Needed: 48 a year of a member that ties together the two side beams of a rail car's welded chassis. Four sit in each car. Measure across from the middle between the beams and up from their underside.

- The beams are 160 mm high. Their inner faces are at ±535 mm.
- Bench supports outside the beams try to roll them over. One member must resist 0.4 kN m of bending in the vertical plane.
- Cable trays lie on top, with their floors' underside at 75 mm. Each is held by M5 screws, at -218 and -102 mm, and at +232 and +348 mm.
- Nothing may hang below the beams.
- The welded chassis stands in wet, fertiliser-laden air for years, so the inside of the member must be protected as well.

The member works as a short beam with both ends fixed, under a ceiling set by the trays. An S235 tube 80 mm wide, 60 mm high and 5 mm thick fills the room from 15 to 75 mm. It is sawn square to 1,070 mm and welded between the beams.

Once welded, both ends are shut, so hot-dip zinc needs its own way in and out. Two 25 mm holes in the underside, 30 mm from the ends, do that. They also make the weakest section: 0.4 kN m there gives about 24 MPa, which leaves plenty in hand.

The tray screws thread into the 5 mm top wall, so no nuts have to be held inside a closed tube. Laying the tube flat gives the trays an 80 mm wide seat.

CAD program (build123d, mm):

```python
"""Cross member.

x runs along it from the middle between the beams, z up from the tube's own middle, which lies 45 mm above the beams' underside.
The rail, tray and CROSS_TOP figures are places in the whole car, with heights from the floor; CROSSES brings them into this frame.
"""

from collections import namedtuple
from build123d import *

X, Y, Z = Vector(1, 0, 0), Vector(0, 1, 0), Vector(0, 0, 1)
SIDES = (-1, 1)
Tube = namedtuple("Tube", "w h wall")
Screws = namedtuple("Screws", "d length seats")


def seat(point, way, across=None):
    """The place at point whose z looks along way."""
    return Location(Plane(origin=Vector(point), z_dir=way, x_dir=across))


def screws(d, length, way, points):
    """A set of like screws: their heads bear at points and look along way."""
    return Screws(d, length, [seat(point, way) for point in points])


VENT_D = 12
WIDE_VENT_D = 25
RAIL_X, STRIP_X = -610, 730
GAUGE_X = (RAIL_X + STRIP_X) / 2
BEAM_OFF = 575  # side beams and inner bearings, from the middle of the track
BEAM, CROSS = Tube(80, 160, 6), Tube(80, 60, 5)
CROSS_Y, CROSS_TOP, CROSS_L = (1900, 2800, 3700, 4600), 255, 2 * BEAM_OFF - BEAM.w
TRAY_T = 2.5
TRAY_HOLES = 116
SIGNAL_X = -100
POWER_X = 350
TRAY_FIXINGS = [(POWER_X, CROSS_Y[0]), (POWER_X, CROSS_Y[1]), (SIGNAL_X, CROSS_Y[0]), (SIGNAL_X, CROSS_Y[1]), (SIGNAL_X, CROSS_Y[3])]
TRAY_SCREWS = screws(5, 10, Z, [(x + s * TRAY_HOLES / 2, y, CROSS_TOP + TRAY_T) for x, y in TRAY_FIXINGS for s in SIDES])
CROSSES = [Pos(GAUGE_X, y, CROSS_TOP - CROSS.h / 2) for y in CROSS_Y]
DOWN = (Align.CENTER, Align.CENTER, Align.MAX)
CUT = Mode.SUBTRACT


def mid(size, at=0):
    return at - size / 2, at + size / 2


def across(way, at=0):
    """The sketch plane square to an axis, with the other two axes in their order."""
    return Plane.YZ.offset(at) if way == X else Plane.XZ.offset(-at) if way == Y else Plane.XY.offset(at)


def tube(way, size, span):
    """Cold-formed tube to EN 10219 about an axis."""
    with BuildSketch(across(way, span[0])) as section:
        RectangleRounded(size.w, size.h, 2 * size.wall)
        RectangleRounded(size.w - 2 * size.wall, size.h - 2 * size.wall, size.wall, mode=CUT)
    extrude(section.sketch, amount=span[1] - span[0], dir=way)


def drill(d, seats, depth, at=Location()):
    """Holes under seats, in the piece that stands at `at`."""
    with Locations(*[at.inverse() * place for place in seats]):
        Cylinder(d / 2, depth, align=DOWN, mode=CUT)


def tap(sets, at=Location()):
    for bolts in sets:
        drill(bolts.d, bolts.seats, bolts.length + bolts.d, at)


def vent(way, size, points, d=VENT_D):
    drill(d, [seat(point, way) for point in points], 1.5 * size.wall)


with BuildPart() as member:
    tube(X, CROSS, mid(CROSS_L))
    vent(-Z, CROSS, [(s * (CROSS_L / 2 - 30), 0, -CROSS.h / 2) for s in SIDES], WIDE_VENT_D)
    tap([TRAY_SCREWS], CROSSES[0])

result = member.part
```
